Design the outer bone of an artificial finger, 900 a year, which curls through about 95° on a 3 mm pin as a link pushes it. Taking that pin as the origin, with z to the tip and y to the palm, the inner bone enters with a tongue 6.8 mm wide and rounded to a radius of 3.3 mm about the pin, the 1.5 mm thick link acts on a 2 mm pin at y −3.0, z −4.4, which stops on the tongue's back when the finger is open, and a rubber pulp takes all that lies beyond y 7.2 and z 21. A short push of 50 N at y 10, z 27 loads the link with up to 410 N, and the whole sits in a glove tip that is 13.4 mm wide inside at the joint and 10 mm at z 34, where its back has curved over to y 2, and that closes at z 41.

The glove already curves toward the palm, so middle and end bone become one piece with a fixed bend, which saves a joint. Printed PA12 follows that curve and needs no mould; the pin holes are reamed.

The fork opens 7.2 mm for the 6.8 mm tongue. Flats 12 mm apart back the pins while they are pressed in, and leave two cheeks of 2.4 mm. The holes' lead-ins take 0.3 mm of each, so with the link's 410 N and the push of 50 N, the joint pin presses them with at most 460 / (2 × 2.1 × 3) = 37 MPa, still under the 45 MPa or so that printed PA12 stands.

The link's pin would bend if only the cheeks held it. The back therefore closes over the joint and cradles this pin right up to a 1.9 mm slot for the link. In the fist the link pushes toward the saddle's edge, so that its 5.3 mm back only 1.3 mm of the pin's width, while the cheeks' 4.2 mm back all 2 mm: 410 / (5.3 × 1.3 + 4.2 × 2) = 27 MPa.

A flat at y 7.2 with a step at z 21 seats the pulp, which is glued on, and the step takes its push toward the joint.

CAD program (FreeCAD, mm):

```python
"""Distal phalanx. Middle and end phalanx in one, with a fixed bend; the middle joint is the origin. Its back closes over the joint, and is a saddle for the lever pin right up to the link."""

import math
import FreeCAD as App
import Part
from FreeCAD import Vector

LINK_PIN = 2
PRESS = 0.02
LEAD_IN = 0.3
FINGER_PIN = 3
LEVER_R = 5.3
LEVER_ANGLE = 214
NYLON_GRIP = 2 * PRESS
SLOT_W = 1.9
DISTAL_W = 12
SWING_PLAY = 0.25
JOINT_EYE, SADDLE_ANGLE = 3.3, 3  # the middle joint; the lever pin's saddle and its stop each end so far from its middle
MID_GAP = 7.2
THROAT = 37
PAD_SEAT = (7.2, 21)  # y and z of the seat's lower edge
GLOVE_T = 1.2
FINGER_N = 2.5
TIP_ROWS = [(-18, 8.85, -10.1, 9.9), (-10, 8.4, -9.2, 9.1), (0, 7.9, -8.7, 8.5), (12, 7.2, -6.3, 8.9), (23, 6.7, -3.2, 10.6), (34, 6.2, 0.8, 12.8), (42.5, 5.8, 4, 14.4)]


def polar(r, angle, centre=(0, 0)):
    """A point (y, z) of a digit's side view, at an angle from +z toward +y."""
    return (centre[0] + r * math.sin(math.radians(angle)), centre[1] + r * math.cos(math.radians(angle)))


def even(rows, step):
    """Rows at even steps, on curves that pass through the given ones and never overshoot them."""
    steps = [math.hypot(b[0] - a[0], max(abs(v - u) for u, v in zip(a[1:5], b[1:5]))) for a, b in zip(rows, rows[1:])]
    rates = [[(v - u) / h for u, v in zip(a, b)] for a, b, h in zip(rows, rows[1:], steps)]
    slopes = [rates[0], *([2 * p * q / (p + q) if p * q > 0 else 0 for p, q in zip(a, b)] for a, b in zip(rates, rates[1:])), rates[-1]]
    out, count = [], max(round(sum(steps) / step), 6)
    for i in range(count + 1):
        s, k = i * sum(steps) / count, 0
        while k < len(steps) - 1 and s > steps[k]:
            s, k = s - steps[k], k + 1
        t, h = s / steps[k], steps[k]
        out.append([(1 + 2 * t) * (1 - t) ** 2 * a + t * (1 - t) ** 2 * h * p + t * t * (3 - 2 * t) * b + t * t * (t - 1) * h * q for a, b, p, q in zip(rows[k], rows[k + 1], slopes[k], slopes[k + 1])])
    return out


def spline(points, start, end):
    """A cubic spline through points at parameters 0, 1, 2..., with exactly these end derivatives."""
    last = len(points) - 1
    slopes = [start] + [Vector() for _ in range(last - 1)] + [end]
    for _ in range(40):
        for i in range(1, last):
            slopes[i] = ((points[i + 1] - points[i - 1]) * 3 - slopes[i - 1] - slopes[i + 1]) * 0.25
    poles = [points[0], points[0] + start * (1 / 3)]
    for i in range(1, last):
        poles.append(points[i] * 2 - points[i + 1] + (slopes[i] * 2 + slopes[i + 1]) * (1 / 3))
    poles += [points[-1] - end * (1 / 3), points[-1]]
    curve = Part.BSplineCurve()
    curve.buildFromPolesMultsKnots(poles, [4] + [1] * (last - 1) + [4], [float(i) for i in range(last + 1)], False, 3)
    return curve.toShape()


def oval(z, x0, x1, y0, y1, n):
    """A digit's section at z, as a back and a front half. n: 2 is an ellipse, 3 a full one."""
    fine = []
    for k in range(201):
        t = k * math.pi / 200
        x = (x1 - x0) / 2 * math.copysign(abs(math.cos(t)) ** (2 / n), math.cos(t))
        y = (y1 - y0) / 2 * abs(math.sin(t)) ** (2 / n) if 0 < k < 200 else 0
        fine.append(Vector(x, y, 0))
    run = [0]
    for a, b in zip(fine, fine[1:]):
        run.append(run[-1] + (b - a).Length)
    half = [fine[0]]
    for k in range(1, 8):
        s = run[-1] * k / 8
        i = sum(r <= s for r in run) - 1
        half.append(fine[i] + (fine[i + 1] - fine[i]) * ((s - run[i]) / (run[i + 1] - run[i])))
    half.append(fine[-1])
    centre, pace = Vector((x0 + x1) / 2, (y0 + y1) / 2, z), Vector(0, run[-1] / 8, 0)
    return Part.Wire([spline([centre + p * way for p in half], pace * way, pace * -way) for way in (1, -1)])


def digit(rows, wall, dome, step):
    """A smooth solid along z through rows (z, x0, x1, y0, y1, n), less wall all round; dome closes the top over that depth."""
    near = [(rows[max(k - 1, 0)], rows[min(k + 1, len(rows) - 1)]) for k in range(len(rows))]
    rows = [[r[0], *(r[i] + wall * math.hypot(1, (b[i] - a[i]) / (b[0] - a[0])) * (1 if i % 2 else -1) for i in range(1, 5)), r[5]] for r, (a, b) in zip(rows, near)]
    low, top, rows = rows[-2], rows[-1], rows[:-1]
    for f in (0.97, 0.9, 0.8, 0.65, 0.5, 0.3, 0.12):
        z = low[0] + (dome - wall) * math.sqrt(1 - f * f)
        _, x0, x1, y0, y1, n = (a + (b - a) * (z - low[0]) / dome for a, b in zip(low, top))
        x, y = (x0 + x1) / 2, (y0 + y1) / 2
        rows.append([z, x + (x0 - x) * f, x + (x1 - x) * f, y + (y0 - y) * f, y + (y1 - y) * f, 2 + (n - 2) * f])
    return Part.makeLoft([oval(*r) for r in even(rows, step)], True, False, False, 8)


def fingertip(wall):
    """A finger from below its middle joint to the tip, less wall all round."""
    rows = [(z, -half, half, back, front, FINGER_N) for z, half, back, front in TIP_ROWS]
    return digit(rows, wall, rows[-1][0] - rows[-2][0], 2.2)


def pin_hole(at, d, width):
    """A hole across a digit, at a point of its side view, with a lead-in on both faces of that width."""
    hole = [Part.makeCylinder(d / 2, 60, Vector(-30, *at), Vector(1, 0, 0))]
    for side in (-1, 1):
        hole.append(Part.makeCone(d / 2, d / 2 + LEAD_IN, LEAD_IN, Vector(side * (width / 2 - LEAD_IN), *at), Vector(side, 0, 0)))
    return hole


def outline(points, discs, depth):
    """A side view: a polygon with discs (centre, radius) on it, extruded by depth to each side."""
    corners = [Vector(-depth, y, z) for y, z in points]
    view = Part.Face(Part.makePolygon(corners + corners[:1])).extrude(Vector(2 * depth, 0, 0))
    for centre, r in discs:
        base = Vector(-depth, *centre)
        disc = Part.makeCylinder(r, 2 * depth, base, Vector(1, 0, 0))
        view = view.fuse(disc.rotated(base, Vector(1, 0, 0), -20))  # turned to keep its seam inside the polygon
    return view.removeSplitter()


def press_flats(width, below):
    """Flattens a phalanx's flanks round its pins, to back the press and to stop it."""
    return [Part.makeBox(10, 200, 30, Vector(x, -100, below - 30)) for x in (-width / 2 - 10, width / 2)]


# where the finger's coupling link pushes its distal phalanx
pin, throat = polar(LEVER_R, LEVER_ANGLE), polar(4.5, THROAT)

# what the glove leaves for the digit's end
phalanx = fingertip(GLOVE_T + 0.05)
phalanx = phalanx.common(outline([(-12, 5), polar(2.6, 240, pin), polar(2.6, 140, pin), (2.8, -2.4), throat, polar(30, THROAT), (20, 60), (-12, 60)], [((0, 0), JOINT_EYE + 0.4), (pin, 2.65)], 20))
phalanx = phalanx.cut(outline([(0, 0), polar(15, LEVER_ANGLE + SADDLE_ANGLE), (15, -12), (15, throat[1]), (0, throat[1])], [((0, 0), JOINT_EYE + SWING_PLAY)], MID_GAP / 2))
phalanx = phalanx.cut(Part.makeBox(SLOT_W, 30, 10.2, Vector(-SLOT_W / 2, -15, -12)))
phalanx = phalanx.cut(Part.makeBox(40, 20, 40, Vector(-20, *PAD_SEAT)))
for tool in (press_flats(DISTAL_W, 2.5)
             + pin_hole((0, 0), FINGER_PIN - NYLON_GRIP, DISTAL_W)
             + pin_hole(pin, LINK_PIN - NYLON_GRIP, DISTAL_W)):
    phalanx = phalanx.cut(tool)

result = phalanx
Part.show(result)
```
